At the end of a medical lifting arm this part carries the hanging microscope and stays upright. Datum: the arm's outer pivot, x ahead, z up.

- Pivot: two 6002 bearings (32 x 9), outer faces at y = ±48; the arm's fork is 98 wide inside.
- Levelling: two links at y = ±22 to ±28 hold a 16 mm pin at x = -65, z = 75.
- Head: a crossed roller bearing, 95 x 15, upright axis at x = 110, lower face at z = -28, eight M4 on radius 41.5. It turns 155° each way; an 8 mm pin on radius 32.5 must stop it.
- Brake: on a 110 mm plate, underside 61 above that face, three M4 on radius 49. A shim sets its gap to 0.2 mm. Cables come in from above.
- Cover and knob: a cap closes the top with two M4 at x = 28, y = ±28. A knob for the drape goes into an M6 hole in front, at z = 62.

The hanging 33 kg adds up to 64 N m when tilted. Every gram here loads the arm's springs. 250 a year.

Low mass and many pockets point to an investment casting in A356, with the three bearing seats, the tops of the ribs under the brake, the levelling pin's hole and the stop's slot machined and the small holes drilled in a jig.

Seen from above it is a narrow lug that widens into a 128 mm round over the head's axis. The lug is hollow from the top. Its walls are 14 mm beside the pivot, where each bearing sits 9 mm deep against a shoulder, and 7 mm higher up.

Under the brake a 10 mm web backs the roller bearing. A curved slot in it stops the pin at 155° each way. The brake's plate rests on three ribs, milled parallel to the roller bearing's seat. Left as cast, they could differ by a few tenths and tilt the magnet out of its 0.2 mm gap, which no shim mends.

Two 10 mm ears hold the levelling pin. The weight asks 33 x 9.81 x 0.11 = 36 N m, and with the tilt 100 N m. With the arm at its lowest, 22° down, the links' lever is only 45 mm, so they pull 2.2 kN. Each ear then sees about 7 MPa under the pin.

The part in build123d (millimetres):

```python
"""Tip housing."""

import math
from functools import cache
from build123d import *

LINK_PIN = (-65, 75)  # the levelling links' pin, from the arm's outer pivot
TIP_X = 110  # the head's upright axis, ahead of the pivot
HEAD_TURN = 155  # each way from the arm's line
SMALL_WALL = 2.5
JOINT_LINE = (1, 0.5)
TIP_R = 64
TIP_Z = (-28, 96)
TIP_LUG = 48
TONGUE = 21.9
LEAD_IN = 0.8
RING_PRESS = 0.012
TIP_BEARING = (15, 20.4, 32, 9)
LINK_PIN_D = 16
RING = (35, 95, 15)
WEB_Z = 25
PLATE_Z = (61, 67)
JOINT_PLATE_T = PLATE_Z[1] - PLATE_Z[0]
PLATE_RIB = (9, 11)
JOINT_PLATE_R = 55
SMALL_STOP_R = 32.5
SMALL_STOP_D = 8
X, Y, Z = Vector(1, 0, 0), Vector(0, 1, 0), Vector(0, 0, 1)
CUT = Mode.SUBTRACT


def level(z):
    return Plane.XY.offset(z)


def side(y):
    """The plane at y, with u = x and v = z."""
    return Plane.XZ.offset(-y)


def polar(r, angle):
    return r * math.cos(math.radians(angle)), r * math.sin(math.radians(angle))


def outline(corners, plane=Plane.XY, inset=0.0):
    """A polygon with rounded corners, drawn in by inset."""
    spots = [Vector(c[0], c[1]) for c in corners]
    hand = math.copysign(1, sum(a.cross(b).Z for a, b in zip(spots, spots[1:] + spots[:1])))
    bends = []
    for k, corner in enumerate(corners):
        come, go = (spots[k] - spots[k - 1]).normalized(), (spots[(k + 1) % len(spots)] - spots[k]).normalized()
        turn = math.atan2(come.cross(go).Z, come.dot(go))
        inward = Z.cross(come + go).normalized() * hand
        spot = spots[k] + inward * (inset / math.cos(turn / 2))
        r = corner[2] if len(corner) > 2 else 0
        r = r and max(r - inset * hand * math.copysign(1, turn), 1.0)
        reach, sag = r * math.tan(abs(turn) / 2), r / math.cos(turn / 2) - r
        bends.append((spot - come * reach, spot + inward * (sag * hand * math.copysign(1, turn)), spot + go * reach))
    edges = []
    for (a, middle, b), following in zip(bends, bends[1:] + bends[:1]):
        if (a - b).length > 1e-6:
            edges.append(Edge.make_three_point_arc(a, middle, b))
        if (b - following[0]).length > 1e-6:
            edges.append(Edge.make_line(b, following[0]))
    return plane * Face(Wire(edges))


def stack(*faces, smooth=False):
    """The solid through a row of sections."""
    return Solid.make_loft([face.outer_wire() for face in faces], ruled=not smooth)


def slab(corners, plane, a, b, inset=0.0, draft=0.0):
    """An outline drawn from plane(a) to plane(b), narrowing by the draft."""
    first = outline(corners, plane(a), inset)
    if draft:
        return stack(first, outline(corners, plane(b), inset + abs(b - a) * math.tan(math.radians(draft))))
    return Solid.extrude(first, plane(b).origin - plane(a).origin)


def hollow(corners, plane, floor, mouth, inset=0.0, r=2):
    """A cast pocket, rounded where its walls meet its floor."""
    with BuildPart() as room:
        add(slab(corners, plane, floor, mouth, inset))
        fillet(room.faces().sort_by(Axis((0, 0, 0), plane(mouth).origin - plane(floor).origin))[0].edges(), r)
    return room.part


def block(x, y, z):
    """A box between pairs of coordinates."""
    return Solid.make_box(abs(x[1] - x[0]), abs(y[1] - y[0]), abs(z[1] - z[0]), Plane((min(x), min(y), min(z))))


def rod(d, a, b, end_d=None):
    """A round bar, or a cone, from point a to point b."""
    way = Vector(b) - Vector(a)
    start = Plane(origin=a, z_dir=way)
    return Solid.make_cone(d / 2, end_d / 2, way.length, start) if end_d else Solid.make_cylinder(d / 2, way.length, start)


def turned(profile):
    """The solid of revolution about z of corners (radius, z)."""
    return Solid.revolve(outline(profile, Plane.XZ), 360, Axis.Z)


def solid_of(profile):
    """A turned piece without a bore."""
    return turned([(0, profile[0][1]), *profile, (0, profile[-1][1])])


def upright(d, x, y, z0, z1, end_d=None):
    return rod(d, (x, y, z0), (x, y, z1), end_d)


def crosswise(d, x, z, y0, y1, end_d=None):
    return rod(d, (x, y0, z), (x, y1, z), end_d)


def arc_slot(r, width, start, end, z0, z1):
    """A round-ended slot about z, between the angles of its ends' centres."""
    with BuildPart() as slot:
        with BuildSketch(level(z0)):
            SlotArc(Edge.make_circle(r, start_angle=start, end_angle=end), width)
        extrude(amount=z1 - z0)
    return slot.part


def stop_slot(r, pin, start, end, z0, z1):
    """The slot, 1 wider than its pin, whose ends stop the pin at these angles."""
    short = math.degrees(0.5 / r)
    return arc_slot(r, pin + 1, start + short, end - short, z0, z1)


def at(x, y, z, way=Z):
    """A place whose z points along way, out of the work."""
    return Location(Plane(origin=(x, y, z), z_dir=way))


def circle_of(r, angles, z, way=Z):
    return [at(*polar(r, a), z, way) for a in angles]


PITCH = {2.5: 0.45, 3: 0.5, 4: 0.7, 5: 0.8, 6: 1, 8: 1.25, 10: 1.5, 12: 1.75, 16: 2}
CLEARANCE = {2.9: 3.4, 3: 3.4, 4: 4.5, 5: 5.5, 5.5: 6.6, 6: 6.6, 8: 9, 10: 11, 12: 13.5}
CAP_HEAD = {3: (5.5, 2.5), 4: (7, 3), 5: (8.5, 4), 6: (10, 5), 8: (13, 6), 10: (16, 8), 12: (18, 10)}  # diameter, key
CAP, SUNK, BUTTON, GRUB, TAPPING = "ISO4762", "ISO10642", "ISO7380", "ISO4026", "TAPPING"


@cache
def make_screw(kind, m, length):
    r = m / 2
    head = {CAP: lambda: [(r, 0), (CAP_HEAD[m][0] / 2, 0), (CAP_HEAD[m][0] / 2, m), (0, m)], SUNK: lambda: [(r, -0.62 * m), (1.12 * m, 0), (0, 0)],
            BUTTON: lambda: [(r, 0), (0.95 * m, 0), (0.95 * m, 0.1 * m), (0.45 * m, 0.55 * m), (0, 0.55 * m)], GRUB: lambda: [(r, 0), (0, 0)],
            TAPPING: lambda: [(r, 0), (0.95 * m, 0), (0.95 * m, 0.5 * m), (0.6 * m, 0.8 * m), (0, 0.8 * m)]}[kind]()
    with BuildPart() as screw:
        add(turned([(0, -length), (0.4 * m, -length), (r, 0.1 * m - length), *head]))
        with BuildSketch(level(head[-1][1])):
            RegularPolygon(CAP_HEAD[m][1] / 2 if kind == CAP else 0.28 * m, 6, major_radius=False)
        extrude(amount=-0.45 * m, mode=CUT)
    return screw.part


def threaded(place, m, start, end):
    """A blind tapped hole between two depths under a place, with the drill going on below."""
    core = (m - PITCH[m]) / 2
    return place * turned([(0, -start), (m / 2, -start), (m / 2, -end), (core, -end), (core, -end - 2.5 * PITCH[m]), (0, -end - 2.5 * PITCH[m])])


def lead_in(place, d):
    """The chamfer at a bore's mouth."""
    return place * upright(d - 1, 0, 0, -LEAD_IN - 0.5, 0.2, d + 2 * LEAD_IN + 0.4)


def slot_hole(place, d, run, depth):
    """A hole under a place, drawn out by half of run each way."""
    with BuildPart() as slot:
        with BuildSketch(Plane(place.position, x_dir=run, z_dir=Plane(place).z_dir)):
            SlotCenterToCenter(run.length, d)
        extrude(amount=-depth)
    return slot.part


class Screws:
    """A set of like screws. grip is the thickness that they clamp; the same places give the holes and the screws.
    slots: for each screw, the way and the length by which its hole is drawn out, where a long moulding's shrinkage scatters."""

    def __init__(self, kind, m, length, grip, places, slots=None):
        self.kind, self.m, self.length, self.grip, self.places = kind, m, length, grip, places
        self.slots = slots or [Vector()] * len(places)
        self.bought = {"bought": f"{kind} {'' if kind == TAPPING else 'M'}{m}x{length}"}

    def seen_from(self, frame):
        return Screws(self.kind, self.m, self.length, self.grip, [frame * place for place in self.places])

    def holes(self, sunk=0):
        """Clearance holes, with a countersink, or a counterbore that deep."""
        r = CLEARANCE[self.m] / 2
        mouth = [(r, 0), (0, 0)]
        if self.kind == SUNK:
            mouth = [(r, r - 1.12 * self.m), (1.12 * self.m + 0.3, 0.3), (0, 0.3)]
        elif sunk:
            wide = CAP_HEAD[self.m][0] / 2 + 0.5
            mouth = [(r, 0), (wide, 0), (wide, sunk), (0, sunk)]
        hole = turned([(0, -self.grip - 0.3), (r, -self.grip - 0.3), *mouth])
        return [slot_hole(place, 2 * r, run, self.grip + 0.3) if run.length else place * hole for place, run in zip(self.places, self.slots)]

    def taps(self, through=0):
        """Tapped holes: blind, or through a wall that thick."""
        if through:
            return [place * upright(self.m, 0, 0, 0.3 - self.grip, -self.grip - through - 0.3) for place in self.places]
        return [threaded(place, self.m, self.grip - 0.3, self.length + 2 * PITCH[self.m]) for place in self.places]

    def pilots(self):
        """Core holes for screws that cut their own thread."""
        return [place * upright(round(0.8 * self.m, 1), 0, 0, -self.grip, -self.length - 2, round(0.8 * self.m, 1) - 0.025 * (self.length + 2 - self.grip)) for place in self.places]

    def threads(self, depth):
        """The tapped holes of a bought unit, as data."""
        return [{"male": False, "d": self.m, "pitch": PITCH[self.m], "from": list((p * Pos(0, 0, -self.grip)).position), "to": list((p * Pos(0, 0, -self.grip - depth)).position)} for p in self.places]

    def wells(self, height, t=0.0):
        """The cones of a cover that reach in to the screws' seats: t = 0 outside, t = grip the room for head and driver."""
        radii = [1.1 * self.m + self.grip - t + 0.5 + run.length / 2 for run in self.slots]
        cone = lambda r: turned([(0, t - self.grip), (r, t - self.grip, self.grip / 4 * (t == self.grip)), (r + 0.025 * height, height), (0, height)])
        return [place * cone(r) for place, r in zip(self.places, radii)]

    def placed(self, *frames):
        return [frame * place * make_screw(self.kind, self.m, self.length) for frame in frames or [Pos()] for place in self.places]


UPSIDE_DOWN = Rot(180, 0, 0)
JOINT_4 = Pos(TIP_X, 0, TIP_Z[0])  # in the tip
OUTER_RING_SCREWS = Screws(CAP, 4, 20, 10.5, circle_of(41.5, (22.5 + 45 * k for k in range(8)), 4.5, -Z))
PLATE_SCREWS_R, PLATE_SCREW_ANGLES = 49, (80, 180, 280)
PLATE_SCREWS = Screws(SUNK, 4, 12, JOINT_PLATE_T, circle_of(PLATE_SCREWS_R, PLATE_SCREW_ANGLES, PLATE_Z[1]))
TIP_CAP_SCREWS = Screws(BUTTON, 4, 10, SMALL_WALL, [at(28, y, TIP_Z[1] + SMALL_WALL) for y in (-28, 28)])


def tip_plan():
    half = [(-38, TIP_LUG, 14), (TIP_X - 43, TIP_LUG, 12), (TIP_X - 23, TIP_R, 56), (TIP_X + TIP_R, TIP_R, TIP_R - 0.5)]
    return half + [(u, -v, r) for u, v, r in reversed(half)]


WEB_R = 28.5
PLATE_ROOM_R = JOINT_PLATE_R + 0.5
RELIEF_D = 66  # frees the bearing's inner ring


def joint_room(r):
    """The cast room for the brake, above the bearing's web."""
    return solid_of([(WEB_R, RING[2] - 1), (WEB_R, WEB_Z), (r, WEB_Z, 1), (r, PLATE_Z[0] + 1)])


def ribbed_room():
    """The brake's room, less the three ribs that its plate lies on."""
    depth, width = PLATE_RIB
    rib = slab([(-depth / 2, -width / 2, 4), (depth, -width / 2), (depth, width / 2), (-depth / 2, width / 2, 4)], level, WEB_Z, PLATE_Z[0])
    return joint_room(PLATE_ROOM_R).cut(*[Rot(0, 0, a) * Pos(PLATE_SCREWS_R, 0, 0) * rib for a in PLATE_SCREW_ANGLES])


def stop_room(swing):
    return stop_slot(SMALL_STOP_R, SMALL_STOP_D, 180 + swing[0], 180 + swing[1], WEB_Z - 6, WEB_Z + 0.5)


def joint_cuts(swing):
    """The bearing's seat and the stop's slot in a small joint's housing."""
    return [upright(RING[1], 0, 0, -1, RING[2]), lead_in(UPSIDE_DOWN, RING[1]), upright(RELIEF_D, 0, 0, 0, RING[2] + 1), stop_room(swing), *OUTER_RING_SCREWS.taps(WEB_Z - RING[2])]


def mirrored(half):
    """A whole outline from its half at v >= 0."""
    return half + [(u, -v, r) for u, v, r in reversed(half)]


TIP_BEARING_FACES = [Location(Plane((0, s * TIP_LUG, 0), x_dir=X, z_dir=Y * s)) for s in (1, -1)]
DRAPE_KNOB = at(TIP_X + TIP_R, 0, 62, X)


def tip_rooms():
    """What opens upward: the lug's pocket, and the brake's room below and above its plate."""
    ribs = [slab([(x - 5, y * 0.8, 4.9), (x + 5, y * 0.8, 4.9), (x + 5, y * 2), (x - 5, y * 2)], level, *TIP_Z) for x, y, _ in (place.position for place in TIP_CAP_SCREWS.places)]
    pockets = [hollow(mirrored([(-30, half, 8), (48, half, 4)]), level, floor, TIP_Z[1]).cut(*ribs) for half, floor in ((34, TIP_Z[0] + 8), (41, TIP_BEARING[2] / 2 + 7))]
    return [*pockets, JOINT_4 * upright(2 * PLATE_ROOM_R, 0, 0, PLATE_Z[0], TIP_Z[1] - TIP_Z[0]), JOINT_4 * ribbed_room()]


@cache
def tip_body():
    x, z = LINK_PIN
    with BuildPart() as tip:
        add(slab(tip_plan(), level, *TIP_Z))
        add([slab([(-34, 22), (-34, z + 19), (x - 16, z + 16, 15), (x - 16, z - 10, 15)], side, s * (TONGUE - 10), s * TONGUE) for s in (1, -1)])
        add(tip_rooms(), mode=CUT)
        add(block((TIP_X + TIP_R - JOINT_LINE[1], TIP_X + TIP_R), (-JOINT_LINE[0] / 2, JOINT_LINE[0] / 2), TIP_Z), mode=CUT)
    return tip.part


with BuildPart() as tip:
    add(tip_body())
    add([JOINT_4 * cut for cut in joint_cuts((-HEAD_TURN, HEAD_TURN)) + PLATE_SCREWS.taps()], mode=CUT)
    add([cut for face in TIP_BEARING_FACES for cut in (face * upright(TIP_BEARING[2] - RING_PRESS, 0, 0, -TIP_BEARING[3], 0), lead_in(face, TIP_BEARING[2] - RING_PRESS))], mode=CUT)
    add([crosswise(25, 0, 0, -50, 50), crosswise(LINK_PIN_D, *LINK_PIN, -30, 30), DRAPE_KNOB * upright(6, 0, 0, 1, -10), *TIP_CAP_SCREWS.taps()], mode=CUT)

result = tip.part
```
